Inside a hobby servo this wheel is driven at 5.1:1 by a ten-tooth steel pinion (module 0.3, 20°, shift +0.45) 9.15 mm away, and must reach over a fixed tower on its own axis to turn a second pinion above it with 0.14 N m at stall. Heights count from the wheel's underside: the driving teeth run from -0.35 to 1.65 mm; the tower is 6.4 mm across up to 1.45 and 3.6 mm up to 3.9; the second pinion's ten teeth (module 0.4, 20°, shift +0.45), turned down to 4.1 mm, fill the hub from 3.9 to 5.9. The case's walls come within 8 mm of the axis, another gear of 3.65 mm radius turns on the driving pinion's axis from 1.65 up, and 30,000 are needed a year.

The tower stands where a hub would normally be, so the wheel becomes a bell: a thin toothed rim, a cup over the tower and a hub on top.

With 51 teeth of module 0.3 and a shift of -0.45 the wheel is 15.63 mm across, which clears the walls by 0.2 mm. The rim is 1.3 mm thick and passes under the neighbouring gear. Its teeth carry 0.14 N m / 7.65 mm = 18 N, about 155 MPa at the root with a form factor of 0.3, which brass C360 bears.

The cup is bored 7 mm, 0.3 mm clear of the tower, and is 9.2 mm outside, 0.9 mm clear of the next gear. Bell and bore are turned from bar and the rim is hobbed. The 2 mm hub is broached to the second pinion's teeth, so they carry the torque and a light press holds them.

The part in CadQuery (millimetres):

```python
"""Second wheel. A bell: it covers the tower and lifts its pinion to the top level"""

import math
import cadquery as cq

LEAD_IN = 0.3
MESH_2 = (0.3, 20, (10, 0.45), (51, -0.45))
MESH_3 = (0.4, 20, (10, 0.45), (35, -0.05))  # the shifts add up to the centres of the second mesh
BACKLASH = 0.02  # off each tooth
WHEEL_2_W, BELL_D, BELL_BORE_D, BELL_DEPTH = 1.3, 9.2, 7, 3.9
STUB_2 = (3.7, 4.1, 2)
FLANK_GRIP, STUB_GRIP = 0.015, 0.015


def pinion(mesh):
    return *mesh[:2], *mesh[2]


def wheel(mesh):
    return *mesh[:2], *mesh[3]


def tip_d(gear):
    """The pinions are topped, so that their teeth keep a land."""
    module, _, teeth, shift = gear
    return module * (teeth + 2 + 2 * shift - (0.2 if shift > 0 else 0))


def polar(radius, angle):
    return radius * math.cos(angle), radius * math.sin(angle)


def half_tooth(gear, r):
    """The angle from the middle of an involute tooth to its flank, at radius r."""
    module, angle, teeth, shift = gear
    alpha = math.radians(angle)
    thickness = module * (math.pi / 2 + 2 * shift * math.tan(alpha)) - BACKLASH
    roll = math.acos(min(module * teeth / 2 * math.cos(alpha) / r, 1))
    return thickness / (module * teeth) + math.tan(alpha) - alpha - math.tan(roll) + roll


def toothed(gear, z=0):
    """The outline of involute teeth, with one tooth on +x."""
    module, _, teeth, shift = gear
    r_tip, r_root = tip_d(gear) / 2, module * (teeth - 2.5 + 2 * shift) / 2
    pitch, r_flank, foot = 2 * math.pi / teeth, r_root + 0.4 * module, half_tooth(gear, r_root)
    toe = min(foot + 0.35 * module / r_root, foot + 0.8 * (pitch / 2 - foot))
    radii = [r_flank + (r_tip - r_flank) * k / 4 for k in range(5)]
    root = [(r_root, toe), (r_root, foot), (r_flank, half_tooth(gear, r_flank))]
    flank = [(r, half_tooth(gear, r)) for r in radii]

    outline = cq.Workplane("XY", origin=(0, 0, z))
    for k in range(teeth):
        middle = k * pitch
        outline = (
            outline
            .bezier([polar(r, middle - half) for r, half in root])
            .spline([polar(r, middle - half) for r, half in flank])
            .threePointArc(polar(r_tip, middle), polar(r_tip, middle + flank[-1][1]))
            .spline([polar(r, middle + half) for r, half in reversed(flank)])
            .bezier([polar(r, middle + half) for r, half in reversed(root)])
            .threePointArc(polar(r_root, middle + pitch / 2), polar(r_root, middle + pitch - toe))
        )
    return outline.close()


def toothed_hole(gear, stub, z=0):
    """The hole of a wheel for the teeth of this pinion's stub: it centres on their tips, is snug on their flanks, and clears their roots."""
    teeth, r_pilot, r_tip = gear[2], stub[0] / 2, (stub[1] - STUB_GRIP) / 2
    pitch, r_mid = 2 * math.pi / teeth, (r_pilot + r_tip) / 2
    foot, waist, land = [half_tooth(gear, r) - FLANK_GRIP / 2 / r for r in (r_pilot, r_mid, r_tip)]

    outline = cq.Workplane("XY", origin=(0, 0, z)).moveTo(*polar(r_pilot, -foot))
    for k in range(teeth):
        middle = k * pitch
        outline = (
            outline
            .threePointArc(polar(r_mid, middle - waist), polar(r_tip, middle - land))
            .threePointArc(polar(r_tip, middle), polar(r_tip, middle + land))
            .threePointArc(polar(r_mid, middle + waist), polar(r_pilot, middle + foot))
            .threePointArc(polar(r_pilot, middle + pitch / 2), polar(r_pilot, middle + pitch - foot))
        )
    return outline.close()


bell = (
    cq.Workplane("XY")
    .circle(BELL_D / 2)
    .extrude(BELL_DEPTH + STUB_2[2])
    .faces(">Z")
    .edges()
    .chamfer(LEAD_IN)
)
bore = cq.Workplane("XY").circle(BELL_BORE_D / 2).extrude(BELL_DEPTH)

result = (
    toothed(wheel(MESH_2))
    .extrude(WHEEL_2_W)
    .union(bell)
    .cut(bore)
    .cut(toothed_hole(pinion(MESH_3), STUB_2, BELL_DEPTH).extrude(STUB_2[2]))
)
```
